Design the rear half of a toy robot's left forearm, a flared gauntlet. The datum is the elbow axis at the forearm's top, on the seam; u is outward, w up.

The front half's edge runs from u -10.8 to 13.1 at the top, and from -17.5 to 23 at w -32. Its half of a spike, from u 8.8 to 14.2 at w 0, tapers up to w 10.5. It has threaded noses for 2.3 mm screws, 4.4 mm across and 0.9 mm high, at (-7, -19) and (12, -19).

Both halves trap two 8 mm spigots with 11.4 mm flanges. The upper arm's is at u 0, flange w -2.1 to -3.7, end -6.9. The hand's is at u 2.8, flange w -29.9 to -28.3, end -25.1. Each carries a rubber ring of 1.5 mm cord beyond its flange, which must give friction.

A lug at the elbow flange, 10.2 mm wide and 7.2 mm in radius, points forward; stop it at 45 degrees each way. The hand may be pulled with 90 N. 100,000 a year.

This half closes two swivels, so everything inside is drawn along one pull, straight back from the seam. It is moulded in ABS with 1.8 mm walls.

Each spigot gets two ribs with a 2 mm slot between them for the 1.6 mm flange. Their bore is 8.3 mm. At 90 N the flange bears on about 48 mm², which is 1.9 MPa. The rib beyond the flange has a seat 10.4 mm across, which squeezes the ring's cord by 0.3 mm.

Two stops stand beside the elbow flange. They are bevelled at 45 degrees, so that the lug's flat sides meet them face to face.

Screws enter from behind through 5 mm wells. Their heads seat 2.4 mm from the seam, and 4.7 mm recesses take the front half's noses. The gauntlet's top is scooped out round the elbow, with a spike on the outer side and a plate 0.6 mm proud. A solid spike would be 5.4 mm wide and 6.8 mm deep at w 0; that is three times the wall, so it would sink and hold up the moulding cycle. The spike is therefore hollowed from the seam up to w 7, with walls that thin from 1.5 mm at w 0 to 1.2 mm at the hollow's end; the elbow's upper rib runs across the hollow. A hollow that stopped at w 4 would leave a tip 4 mm thick. This one leaves 3.1 mm, about as much as the rib beyond the flange, which cools in a third of the solid spike's time but may still sink slightly.

The model, in CadQuery:

```python
"""Left forearm back."""

import math
import cadquery as cq

ELBOW_RANGE = 45
WRIST_U, WRIST_W = 2.8, -30.1  # in the forearm's frame: u outward, w up along the arm from the elbow
WALL = 1.8
SKIN_DRAFT = 0.035
END_DRAFT = 0.02
RIB_DRAFT = 0.012
LINE_WIDTH, LINE_DEPTH = 0.7, 0.35
PLAY, END_PLAY = 0.3, 0.2
CLEAR_D = 2.6
WELL_D, WELL_BOSS_D, WELL_SEAT = 5.0, 7.6, 2.4
NOSE_D, NOSE = 4.4, 0.9
ELBOW_R = 4
FLANGE, FLANGE_RISE, SOCKET_WALL = 1.6, 1.7, 1.9
RING_CORD, RING_SQUEEZE = 1.5, 0.3
RING_RIB = FLANGE + 2 * END_PLAY
STUB_END = RING_RIB + 3
ELBOW_LUG_R = 7.2
FOREARM_ROWS = [(-32, -17.5, 23, 19.6), (-24, -17, 21.6, 18.4), (-16, -16, 19, 16.3), (-8, -13.8, 15.8, 13.6), (-0.6, -10.8, 13.1, 11)]
ELBOW_ROWS = [(-18, -11, 10.5, 13.2), (-9, -10.3, 9.8, 11.8), (0, -9.5, 9.3, 9.6)]
SPIKE_ROWS = [(-13, 5, 16.6, 9.5), (-6, 7.6, 15.6, 8.6), (0, 8.8, 14.2, 6.8), (5, 9.2, 12.9, 4.8), (9.3, 9.4, 11.8, 2.8)]
SPIKE_CORE_ROWS = [(-4.5, 9.6, 13.8, 6.8), (0, 10.3, 12.7, 5.4), (7, 10.5, 11.2, 2.8)]  # the hollow in the spike; it begins inside the ring's rib, which trims it
SCOOP = [(30, 5), (7.8, 5), [(7.6, -4), (6.5, -9), (2.5, -12.5), (-3, -13.2), (-7.8, -10), (-9.2, -4)], (-9.3, 5), (-30, 5), (-30, -40), (30, -40)]
SCOOP_FOOT = [*SCOOP[:2], [(7.2, -2.5), (5.2, -6.5), (2, -9.2), (-3, -9.4), (-7.2, -7.2), (-9, -2.5)], *SCOOP[3:]]
SCOOP_BEVEL = (10.5, 15.5)  # the depths between which its edge runs out from the one outline to the other
FOREARM_PLATE = [(17, -3), (13, -8), (12.7, -14.5), (9.8, -20.3), (5.5, -20.8), (2.2, -26.5), (3, -31.2), (28, -31.2), (28, -3)]
FOREARM_LINE = [(1.3, -14), (5, -19.8)]
FOREARM_SCREWS = [(-7, -19), (12, -19)]


def beside(points, gap, closed=True):
    """The points moved outward (or to the right of an open line) by gap, with mitred corners."""
    if closed and sum(a[0] * b[1] - b[0] * a[1] for a, b in zip(points, points[1:] + points[:1])) < 0:
        gap = -gap
    moved, count = [], len(points)
    for k, p in enumerate(points):
        legs = [(points[k - 1], p)] * (closed or k > 0) + [(p, points[(k + 1) % count])] * (closed or k < count - 1)
        first, last = (cq.Vector(b[1] - a[1], a[0] - b[0]).normalized() for a, b in (legs[0], legs[-1]))
        step = (first + last) * (gap / max(1 + first.dot(last), 0.3))
        moved.append((p[0] + step.x, p[1] + step.y))
    return moved


def strip(line):
    return beside(line, LINE_WIDTH / 2, False) + beside(line, -LINE_WIDTH / 2, False)[::-1]


def evenly(rows, count):
    """Rows at even steps, on curves that pass through the given ones and never overshoot them."""
    steps = [max(math.hypot(b[0] - a[0], b[1] - a[1]), math.hypot(b[0] - a[0], b[2] - a[2]), abs(a[3] - b[3])) for a, b in zip(rows, rows[1:])]
    rates = [[(v - u) / h for u, v in zip(a, b)] for a, b, h in zip(rows, rows[1:], steps)]
    slopes = [rates[0], *([2 * p * q / (p + q) if p * q > 0 else 0 for p, q in zip(a, b)] for a, b in zip(rates, rates[1:])), rates[-1]]
    spaced = []
    for i in range(count):
        s, k = i * sum(steps) / (count - 1), 0
        while k < len(steps) - 1 and s > steps[k]:
            s, k = s - steps[k], k + 1
        t, h = s / steps[k], steps[k]
        spaced.append([(1 + 2 * t) * (1 - t) ** 2 * a + t * (1 - t) ** 2 * h * p + t * t * (3 - 2 * t) * b + t * t * (t - 1) * h * q
                       for a, b, p, q in zip(rows[k], rows[k + 1], slopes[k], slopes[k + 1])])
    return spaced


def grown(form, grow):
    """A form's rows (place, from, to, height), moved out by grow, with their ends closed."""
    given, _, start, end = form
    rows = []
    for k, (s, a, b, height) in enumerate(given):
        before, after = given[max(k - 1, 0)], given[min(k + 1, len(given) - 1)]
        ds, da, db, dh = (q - p for p, q in zip(before, after))
        reach = [grow * min(math.hypot(d, ds) / ds, 1.7) for d in (da, db)]
        rows.append((s, a - reach[0], b + reach[1], height + grow * min(math.hypot(1, dh / ds), 1.7)))
    for how, out in ((start, -1), (end, 1)):
        s, a, b, height = rows[0]
        if how:
            length, share = how
            s1, a1, b1, height1 = rows[1]
            step = abs(s - s1)
            narrowing, sinking = (min(now - was, 0) / step / now for now, was in ((b - a, b1 - a1), (height, height1)))
            for f in (0.98, 0.92, 0.82, 0.7, 0.55, 0.4, 0.25, 0.1):
                far = (length + grow) * math.sqrt(1 - f * f)
                middle, half = (a + b) / 2, (b - a) / 2 * (share + (1 - share) * f) / (1 - narrowing * far * (1 - share))
                rows = [(s + out * far, middle - half, middle + half, height * f / (1 - sinking * far)), *rows]
        else:
            rows[0] = (s + out * grow, a, b, height)
        rows.reverse()
    return evenly(rows, 6 + len(given) + 8 * bool(start) + 8 * bool(end))


def arch(full):
    """Points of a section, evenly spaced from (-1, 0) over (0, 1) to (1, 0)."""
    radius = lambda t: (abs(math.cos(t)) ** full + abs(math.sin(t)) ** full) ** (-1 / full)
    return [(-radius(t) * math.cos(t), radius(t) * math.sin(t)) for t in (math.pi * k / 20 for k in range(21))]


def body(form, grow=0.0):
    """A form's solid, grown all round, skinned through its sections; it reaches a little past the parting."""
    past = 0.8 - grow / 8
    rows, grid = grown(form, grow), []
    for k, (s, a, b, height) in enumerate(rows):
        middle, half, rise = (a + b) / 2, (b - a) / 2, height + past
        lean = END_DRAFT * (1 - 2 * k / (len(rows) - 1))
        draft = min(SKIN_DRAFT * rise * math.hypot(1, lean) / half, 0.3)
        grid.append([cq.Vector(middle + half * x * (1 - y * draft), rise * y - past, s + lean * rise * y) for x, y in arch(form[1])])
    skin = cq.Face.makeSplineApprox(grid, tol=0.04, minDeg=3, maxDeg=3)
    edges = sorted(skin.Edges(), key=lambda edge: edge.positionAt(0.5).y)
    chords = [cq.Edge.makeLine(edge.startPoint(), edge.endPoint()) for edge in edges[2:]]
    loops = [*zip(edges[2:], chords), [*edges[:2], *chords]]
    caps = [cq.Face.makeFromWires(cq.Wire.assembleEdges(list(loop))) for loop in loops]
    return cq.Workplane(obj=cq.Solid.makeSolid(cq.Shell.makeShell([skin, *caps])).fix())


def wire(outline, height, grow=0.0):
    """An outline at a height above the parting; a list of points within it is a curve."""
    runs = [p if isinstance(p, list) else [p] for p in outline]
    corners = [p for run in runs for p in run]
    place = {p: cq.Vector(u, height, v) for p, (u, v) in zip(corners, beside(corners, grow))}
    edges = []
    for run, following in zip(runs, runs[1:] + runs[:1]):
        if len(run) > 1:
            edges.append(cq.Edge.makeSpline([place[p] for p in run]))
        edges.append(cq.Edge.makeLine(place[run[-1]], place[following[0]]))
    return cq.Wire.assembleEdges(edges)


def block(outline, low=-3.0, high=36.0, grow=0.0, true_at=15.0, draft=RIB_DRAFT):
    """An outline drawn along the pull, true to size at one height and narrower above it (wider, with a negative draft)."""
    return cq.Workplane(obj=cq.Solid.makeLoft([wire(outline, h, grow + (true_at - h) * draft) for h in (low, high)], True))


def post(u, v, d, low, high, draft=0.0):
    """A round pin or hole along the pull, d across at its low end."""
    base = cq.Plane(origin=(u, low, v), xDir=(0.8, 0, 0.6), normal=(0, 1, 0))
    if draft:
        cone = cq.Solid.makeCone(d / 2, d / 2 + draft * (high - low), high - low)
        return cq.Workplane(obj=cone.moved(base.location))
    return cq.Workplane(base).circle(d / 2).extrude(high - low)


def well(u, v):
    """A recess for a screw's head, with its through hole and the seat for the nose."""
    return (
        post(u, v, WELL_D, WELL_SEAT, 37, RIB_DRAFT)
        .union(post(u, v, CLEAR_D, 0, WELL_SEAT + 1))
        .union(post(u, v, NOSE_D + PLAY, -1, NOSE))
    )


def socket_ribs(width, u, v, way):
    """The two ribs that hold a spigot's flange between them."""
    ribs = []
    for a, b in ((-SOCKET_WALL, 0), (RING_RIB, STUB_END)):
        near, far = v + way * a, v + way * b
        outline = [(u - width / 2, near), (u + width / 2, near), (u + width / 2, far), (u - width / 2, far)]
        ribs.append(block(outline, true_at=0, draft=-RIB_DRAFT))
    return ribs


def socket_bore(r, u, v, way, outside):
    """The bore through both ribs, with the seat that squeezes the friction ring."""
    bore, seat, floor = r + PLAY / 2, r + RING_CORD - RING_SQUEEZE, RING_RIB + RING_CORD + 0.2
    profile = [(0, -outside), (bore, -outside), (bore, RING_RIB - 0.5), (seat, RING_RIB - 0.5), (seat, floor), (bore, floor + 0.05), (bore, STUB_END + 0.5), (0, STUB_END + 0.5)]
    return (
        cq.Workplane("YZ", origin=(u, 0, v))
        .polyline([(-radius, way * s) for radius, s in profile])
        .close()
        .revolve(360, (0, 0), (0, way))
    )


# A form: its rows (place, from, to, height), its fullness (2 is an ellipse, 5 nearly square), its start and its end:
# 0 a flat end, (length, share) a round one whose tip keeps that share of the width.
FOREARM_FORM = (FOREARM_ROWS, 2, 0, 0)
ELBOW_FORM = (ELBOW_ROWS, 2.1, 0, 0)
SPIKE = (SPIKE_ROWS, 2.6, 0, (1.2, 0.5))
SPIKE_CORE = (SPIKE_CORE_ROWS, 2.6, 0, 0)
FOREARM_SOCKETS = [(0, -SOCKET_WALL, -1), (WRIST_U, WRIST_W, 1)]

bosses = [post(*p, WELL_BOSS_D, -3, 36, RIB_DRAFT) for p in FOREARM_SCREWS]
ribs = [rib for socket, width in zip(FOREARM_SOCKETS, (40, 17)) for rib in socket_ribs(width, *socket)]

# the elbow's stops, bevelled to take the lug's sides flat on
inner, slope = ELBOW_R + FLANGE_RISE + PLAY, math.tan(math.radians(ELBOW_RANGE))
stop = [(ELBOW_LUG_R + slope, -1), (ELBOW_LUG_R + 1.5, -1), (ELBOW_LUG_R + 1.5, 13), (inner - 0.15, 13), (inner, (ELBOW_LUG_R - inner) / slope)]
stops = (
    cq.Workplane("XY", origin=(0, 0, -SOCKET_WALL - 3))
    .polyline(stop)
    .close()
    .extrude(SOCKET_WALL + 2)
)
ribs += [stops, stops.mirror("YZ")]

edges = ((SCOOP_FOOT, -3), (SCOOP_FOOT, SCOOP_BEVEL[0]), (SCOOP, SCOOP_BEVEL[1]), (SCOOP, 36))
scoop = cq.Solid.makeLoft([wire(outline, h, (15 - h) * RIB_DRAFT) for outline, h in edges], True)

groove = block(strip(FOREARM_LINE), low=0.4, draft=-RIB_DRAFT).cut(body(FOREARM_FORM, -LINE_DEPTH))

shell = (
    body(FOREARM_FORM)
    .intersect(scoop)
    .union(body(ELBOW_FORM))
    .union(body(SPIKE))
    .union(body(FOREARM_FORM, 0.6).intersect(block(FOREARM_PLATE)))
    .cut(groove)
)

spike_core = body(SPIKE_CORE).translate((0, -0.1, 0))  # its foot lies below the shell's, so that it opens at the seam
hollow = (
    body(FOREARM_FORM, -WALL)
    .intersect(block(SCOOP, grow=-WALL))
    .union(body(ELBOW_FORM, -WALL))
    .union(spike_core)
)
for solid in ribs + bosses:
    hollow = hollow.cut(solid)
shell = shell.cut(hollow)

for socket in FOREARM_SOCKETS:
    shell = shell.cut(socket_bore(ELBOW_R, *socket, SOCKET_WALL + 0.4))
for place in FOREARM_SCREWS:
    shell = shell.cut(well(*place))

# all that lies on the other side of the parting
behind = cq.Workplane("XZ").rect(600, 600).extrude(100)

result = shell.cut(behind)
```
